This gear sits on a servo motor's shaft and turns the centre gear of a robot's waist: 111 teeth, module 2.5, 20° pressure angle, 170 mm between centres. Measured down from the motor's flange face, the 35 mm shaft has its shoulder at 8 mm and its end at 67 mm, where a washer and screw clamp the gear; the key is 10 x 8 x 50. The centre gear's rim lies from 42 to 67 mm, and a 70 x 90 x 10 lip seal, which keeps in the grease, from 10 to 20 mm. The motor gives up to 88 N m and the gear runs at up to 2,750 rpm. The works makes 300 a year and can't grind tooth flanks; each gear of the pair should contribute 0.12 mm of backlash.

At 170 mm between centres and module 2.5 the pair has 136 teeth, so this gear gets 25. The peak of 88 N m puts 88 / 0.03125 = 2.8 kN on a tooth, or roughly 130 MPa at its root. 16MnCr5, hobbed and case-hardened, carries that; the flanks stay as hardened, and each gap is cut 0.12 mm wider than half the pitch.

The seal needs a 70 mm track, so the gear carries its own hub, 14 mm long, ground after hardening because its surface runs at 10 m/s. The hub is larger than the 67.5 mm tips and would stop the hob. A neck of 54 mm diameter, below the tooth roots, and 20 mm length lets a 60 mm hob run out.

The teeth are 26 mm long and cover the centre gear's rim. Overall length is 60 mm, 1 mm more than the shaft beyond its shoulder, so the washer clamps the gear and not the shaft. The keyway is broached right through.

The model, in CadQuery:

```python
"""Waist pinion. z = 0 is its toothed end, 68 mm below the motor's flange face, and +Z points up to the motor."""

import math
import cadquery as cq

LEAD_IN = 0.8
MOTOR_SHAFT, MOTOR_KEY = 35, 10
GEAR_MODULE = 2.5
PINION_TEETH = 25
BACKLASH = 0.12
PINION_FACE, PINION_NECK, PINION_HUB, PINION_HUB_D = 26, 20, 14, 70


def polar(r, angle):
    return (r * math.cos(math.radians(angle)), r * math.sin(math.radians(angle)))


PINION_LENGTH = PINION_FACE + PINION_NECK + PINION_HUB
KEYWAY_TOP = MOTOR_SHAFT / 2 + 3.3  # DIN 6885


def tooth_gaps(teeth):
    """The gaps of a 20 degree involute gear that has a tooth on +X."""
    pitch_r, pressure = GEAR_MODULE * teeth / 2, math.radians(20)
    base_r, root_r, tip_r = pitch_r * math.cos(pressure), pitch_r - 1.25 * GEAR_MODULE, pitch_r + 1.1 * GEAR_MODULE

    def flank(r, side):
        roll = math.acos(min(base_r / r, 1))
        half = (math.pi * GEAR_MODULE / 2 + BACKLASH) / (2 * pitch_r) + math.tan(roll) - roll - math.tan(pressure) + pressure
        return polar(r, side * math.degrees(half))

    radii = [root_r + (tip_r - root_r) * k / 6 for k in range(7)]
    left = [flank(r, 1) for r in radii]
    right = [flank(r, -1) for r in reversed(radii)]
    gap = (
        cq.Workplane("XY")
        .moveTo(*left[0])
        .spline(left[1:], includeCurrent=True)
        .lineTo(*right[0])
        .spline(right[1:], includeCurrent=True)
        .close()
        .extrude(PINION_FACE)
    )
    return [gap.rotate((0, 0, 0), (0, 0, 1), (k + 0.5) * 360 / teeth) for k in range(teeth)]


tip_r = GEAR_MODULE * (PINION_TEETH + 2) / 2
neck_r, hub_r, bore_r = 54 / 2, PINION_HUB_D / 2, MOTOR_SHAFT / 2
hub_z = PINION_FACE + PINION_NECK

pinion = (
    cq.Workplane("XZ")
    .polyline([
        (tip_r - LEAD_IN, 0),
        (tip_r, LEAD_IN),
        (tip_r, PINION_FACE - LEAD_IN),
        (tip_r - LEAD_IN, PINION_FACE),
        (neck_r, PINION_FACE),
        (neck_r, hub_z),
        (hub_r - LEAD_IN, hub_z),
        (hub_r, hub_z + LEAD_IN),
        (hub_r, PINION_LENGTH - LEAD_IN),
        (hub_r - LEAD_IN, PINION_LENGTH),
        (bore_r + LEAD_IN, PINION_LENGTH),
        (bore_r, PINION_LENGTH - LEAD_IN),
        (bore_r, LEAD_IN),
        (bore_r + LEAD_IN, 0),
    ])
    .close()
    .revolve(360, (0, 0, 0), (0, 1, 0))
)

for gap in tooth_gaps(PINION_TEETH):
    pinion = pinion.cut(gap)

keyway = cq.Workplane("XY").box(KEYWAY_TOP, MOTOR_KEY, PINION_LENGTH, centered=(False, True, False))

result = pinion.cut(keyway)
```
